- Closes the lower end of a gearbox's output shaft, and backs up its taper roller bearing.
- Datum: the housing's machined face, on the shaft axis.
- Housing: 90 mm bore; four M8 threads, 14 mm deep, on an 80 mm square.
- A shim on the bearing's outer ring ends 5.5 mm inside the face. The ring pushes outward with up to 12 kN.
- The turning shaft ends 6.5 mm inside the face.
- The next cover has a flat edge 51.3 mm from the axis, parallel to a side of the screw square.
- Nothing may stand more than 17 mm out from the face, the level of the motor's underside.
- Warm oil inside; dust and coolant outside. 400 a year.

Twelve kilonewtons must pass from the bearing ring to four screws, so the cover is a stiff iron disc, 132 mm across and 13 mm thick. It is turned from continuous-cast bar, which needs no pattern.

A spigot 5.5 mm long centres it and presses on the shim. Where the O-ring groove narrows the spigot, a ring from 78 to 86.8 mm remains: 1,140 mm², or 11 MPa. The 78 mm hollow inside gives the shaft end more room and leaves a 6 mm floor.

The screw heads sit in 14 mm counterbores 9 mm deep, so an 8 mm head lies below the surface. A full disc would run into the neighbouring cover. One side is therefore milled flat at 50.7 mm, which leaves a 0.6 mm gap and still 3.7 mm of iron beside the counterbores.

The model, in build123d:

```python
"""Blind cover."""

from build123d import *

EDGE = 0.5
SLIP_FIT = 0.04
CLEARANCE = {3: 3.4, 4: 4.5, 5: 5.5, 6: 6.6, 8: 9}
GROOVE_W = 2.5
GROOVE_DEPTH = 1.6
OUTPUT_BEARING = (50, 90, 21.75, 20, 17)  # ISO 355 30210: bore, outside, width, cone, cup
COVER_T = 13
COVER_SPIGOT = 5.5
COVER_CBORE = 14
COVER_SEAT = 4
OUTPUT_COVER_D = 132
COVER_MEET = 51
COVER_GAP = 0.6
OUTPUT_COVER_SCREWS = (80, 80)
OUTPUT_FLAT = COVER_MEET - COVER_GAP / 2
OUTPUT_COVER = [(OUTPUT_BEARING[1] - SLIP_FIT, -COVER_SPIGOT, 0), (OUTPUT_COVER_D, 0, COVER_T)]
BLIND_COVER_BORE = [(78, -COVER_SPIGOT, 7)]
UP = (Align.CENTER, Align.CENTER, Align.MIN)


def grid(size):
    return [(i * size[0] / 2, j * size[1] / 2) for i, j in ((1, 1), (-1, 1), (-1, -1), (1, -1))]


def contour(steps, inside=False, edge=EDGE, blind=None):
    """Points (r, z) along a stepped shaft or bore, with a lead-in on each corner that stands out. blind: the closed end, 0 or -1."""
    way, points = -1 if inside else 1, []
    for k, (d, z0, z1) in enumerate(steps):
        for z, other, along, end in ((z0, k - 1, 1, 0), (z1, k + 1, -1, -1)):
            rise = way * (d - steps[other][0]) / 2 if 0 <= other < len(steps) else 0 if blind == end else 2 * edge
            c = min(edge, rise / 2)
            points += [(d / 2 - way * c, z), (d / 2, z + along * c)][::along] if c > 0 else [(d / 2, z)]
    return points


def half_section(points):
    with BuildSketch(Plane.XZ) as sketch:
        with BuildLine():
            Polyline(*points, close=True)
        make_face()
    return sketch.sketch


def to_axis(points):
    return half_section([(0, points[0][1]), *points, (0, points[-1][1])])


def turn(steps, edge=EDGE, mode=Mode.ADD):
    revolve(to_axis(contour(steps, edge=edge)), Axis.Z, mode=mode)


def bore(steps, edge=EDGE, blind=None):
    revolve(to_axis(contour(steps, True, edge, blind)), Axis.Z, mode=Mode.SUBTRACT)


def ring(inner, outer, z0, z1, mode=Mode.ADD):
    revolve(half_section([(inner / 2, z0), (outer / 2, z0), (outer / 2, z1), (inner / 2, z1)]), Axis.Z, mode=mode)


def o_ring_groove(spigot, z):
    ring(spigot - 2 * GROOVE_DEPTH, spigot + 1, z - GROOVE_W / 2, z + GROOVE_W / 2, Mode.SUBTRACT)


def counterbore(d, clear, seat, top):
    """A screw's seat at height seat in a plate that reaches from 0 to top."""
    Cylinder(clear / 2, top, align=UP, mode=Mode.SUBTRACT)
    with Locations((0, 0, seat)):
        Cylinder(d / 2, top, align=UP, mode=Mode.SUBTRACT)


outside = OUTPUT_COVER
inside = BLIND_COVER_BORE
screws = OUTPUT_COVER_SCREWS
flat = OUTPUT_FLAT

with BuildPart() as cover:
    turn(outside)
    bore(inside, blind=-1 if inside[-1][2] < COVER_T else None)
    o_ring_groove(outside[0][0] + SLIP_FIT, -COVER_SPIGOT / 2)
    with Locations(grid(screws)):
        counterbore(COVER_CBORE, CLEARANCE[8], COVER_SEAT, COVER_T)
    split(bisect_by=Plane.YZ.offset(flat), keep=Keep.BOTTOM)

result = cover.part
```
